- Clicks over a toothed wheel in a fly reel, both ways, and gives the spool a light resistance.
- Datum: wheel axis. The pawl swings on a 3 mm post, 18.7 mm from it, in a space 3.1 mm high.
- Wheel: 22 symmetrical teeth, 23.7 mm over the tips and 20.8 mm at the roots, 2.5 mm thick. It can shift 0.23 mm along its axis.
- A straight spring leg lies across the far side of the post, 2.7 mm from its centre. It reaches at least 6.4 mm to either side and pushes towards the wheel with up to about 8 N.
- Two 2 mm stop pins stand 6 mm either side of the centre line, 3.7 mm from the post's centre towards the wheel. They must stop the pawl before it turns over.
- It must return by itself even when the grease has gone, and must not jam if the wheel reverses on a tooth's crest.
- River water. 1,500 a year.

With 22 blows a turn the tip must be hard, so the pawl is milled from 420 stainless, hardened and tumbled.

The tip reaches 7.5 mm from the post, to 11.2 mm from the wheel's axis. That puts it about 0.6 mm into the teeth and keeps it 0.8 mm off their roots. Its 0.5 mm radius slides over the crests.

The back is a flat with a heel at each side, 5.5 mm out and rounded to 1 mm. At rest the spring leg lies on the flat and centres the pawl. When a tooth swings it some 20°, one heel lifts the leg. The force then acts about 4.5 mm from the centre. Dry, at a friction coefficient of 0.5, the heel's rub on the leg, also some 4.5 mm from the centre, and the rub on the post of 1.5 mm radius take 0.5 x (4.5 + 1.5) = 3 mm of that lever. This leaves 1.5 mm, or a little under 1 mm on the side nearer the spring's coil, where the leg tilts more, so the pawl still returns.

The hole is a slot, 3.2 mm wide with 1 mm of lift, so the pawl can rise over a crest on reversal. The heels meet the pins at 35°. At 3 mm thick, the pawl covers the wheel through its end play.

CAD program (CadQuery, mm):

```python
"""Pawl. The origin is the post's centre; the wheel's axis is 18.7 mm from it, towards -Y."""

from math import asin, atan2, cos, pi, sin
import cadquery as cq

PAWL_T = 3
PAWL_REACH = 7.5
PAWL_TIP_R = 0.5
PAWL_BASE, HEEL_X, HEEL_R = 2.7, 5.5, 1  # heels this wide return the pawl even when it is dry
PAWL_HOLE, PAWL_LIFT = 3.2, 1  # a slot: reversed on a tooth's crest, the pawl lifts and cannot wedge

tip = cq.Vector(0, PAWL_TIP_R - PAWL_REACH)
heel = cq.Vector(HEEL_X, PAWL_BASE - HEEL_R)
axis = heel - tip
angle = atan2(axis.y, axis.x) - pi / 2 - asin((HEEL_R - PAWL_TIP_R) / axis.Length)
flank = cq.Vector(cos(angle), sin(angle))
side_start = tip + flank * PAWL_TIP_R
side_end = heel + flank * HEEL_R

pawl = (
    cq.Workplane("XY")
    .moveTo(-side_start.x, side_start.y)
    .threePointArc((0, -PAWL_REACH), (side_start.x, side_start.y))
    .lineTo(side_end.x, side_end.y)
    .threePointArc((HEEL_X + HEEL_R, heel.y), (HEEL_X, PAWL_BASE))
    .lineTo(-HEEL_X, PAWL_BASE)
    .threePointArc((-HEEL_X - HEEL_R, heel.y), (-side_end.x, side_end.y))
    .close()
    .moveTo(0, -PAWL_LIFT / 2)
    .slot2D(PAWL_LIFT + PAWL_HOLE, PAWL_HOLE, 90)
    .extrude(PAWL_T)
)

result = pawl
```
